We need a retainer that holds the rear bearing of a small motor in its bracket, so that the shaft cannot move along its axis. The datum is the bearing's front face; the bracket lies behind it.

The bearing's outer ring is 32 mm across and its face runs in to 26. The inner ring turns with the shaft and is 18.4 across. The bracket's face lies 0.2 behind the datum, and the bearing may be up to 0.12 narrower than nominal.

Three M2.5 screws come from behind, on a 39 circle at 90°, 210° and 330°. They end 2.75 ahead of the datum and are drawn to 0.2 N m each. The recess round the retainer is 48.4 across, and the fixed winding begins 3.3 ahead of the datum.

Shaft thrust is 98 N either way. The space is dry and warm. Yearly need: 60,000.

A flat steel plate does this, stamped from S355 strip and zinc plated. The screws come from behind, so the plate itself is the nut: three M2.5 threads through its full 2.5 mm.

The 28 mm bore leaves a 2 mm band on the outer ring and stays well clear of the inner one. The plate touches only the bearing, because the bracket's face stands 0.2 mm back. With the narrowest bearing 0.08 mm of that gap is left, so the clamp force still reaches the ring.

Each screw pulls 0.2 / (0.2 × 0.0025) = 400 N, or 1,200 N in all against 98 N of thrust. The lever from screw to ring is 3.5 mm. Across the 18.6 mm chord at the ring's edge this gives 6 × 1,400 / (18.6 × 2.5²) = 72 MPa. Midway between two screws the rim is only 4.5 mm wide and takes 1,400 / (2 × sin 60°) = 808 N mm. That gives 6 × 808 / (4.5 × 2.5²) = 172 MPa, about half of the 355 MPa at which S355 yields.

The disc is 37 mm across, with three 8.5 mm lobes round the threads. They reach 47.5 mm, inside the recess.

CAD program (CadQuery, mm):

```python
"""Bearing plate. It bears on the outer ring alone; its three screws are drawn to 0.2 N m, 1,200 N in all.

Z runs rearward from the plate's front face; the datum, the bearing's front face, is at z = 2.5.
"""

import math
import cadquery as cq

M25 = 2.5
PLATE_T = 2.5
PLATE_BORE = 28
PLATE_D = 37
PLATE_LOBE = 8.5
PLATE_CIRCLE = 39
PLATE_ANGLES = (90, 210, 330)
PLATE_FILLET = 2


def turned(point, degrees):
    c, s = math.cos(math.radians(degrees)), math.sin(math.radians(degrees))
    return point[0] * c - point[1] * s, point[0] * s + point[1] * c


def on_circle(diameter, angles):
    return [turned((diameter / 2, 0), a) for a in angles]


PLATE_HOLES = on_circle(PLATE_CIRCLE, PLATE_ANGLES)

# Fillet centre beside a lobe that lies on +x, and where the fillet meets rim and lobe
rim_r, lobe_r, lobe_x = PLATE_D / 2, PLATE_LOBE / 2, PLATE_CIRCLE / 2
to_rim, to_lobe = rim_r + PLATE_FILLET, lobe_r + PLATE_FILLET
fillet_x = (to_rim**2 - to_lobe**2 + lobe_x**2) / (2 * lobe_x)
fillet_y = math.sqrt(to_rim**2 - fillet_x**2)
rim_x, rim_y = fillet_x * rim_r / to_rim, fillet_y * rim_r / to_rim
side_x = lobe_x + (fillet_x - lobe_x) * lobe_r / to_lobe
side_y = fillet_y * lobe_r / to_lobe

outline = cq.Workplane("XY").moveTo(*turned((rim_x, rim_y), PLATE_ANGLES[-1]))
for a in PLATE_ANGLES:
    outline = (
        outline
        .threePointArc(turned((rim_r, 0), a - 60), turned((rim_x, -rim_y), a))
        .tangentArcPoint(turned((side_x, -side_y), a), relative=False)
        .threePointArc(turned((lobe_x + lobe_r, 0), a), turned((side_x, side_y), a))
        .tangentArcPoint(turned((rim_x, rim_y), a), relative=False)
    )

plate = (
    outline.close()
    .moveTo(0, 0)
    .circle(PLATE_BORE / 2)
    .pushPoints(PLATE_HOLES)
    .circle(M25 / 2)
    .extrude(PLATE_T)
)

result = plate
```
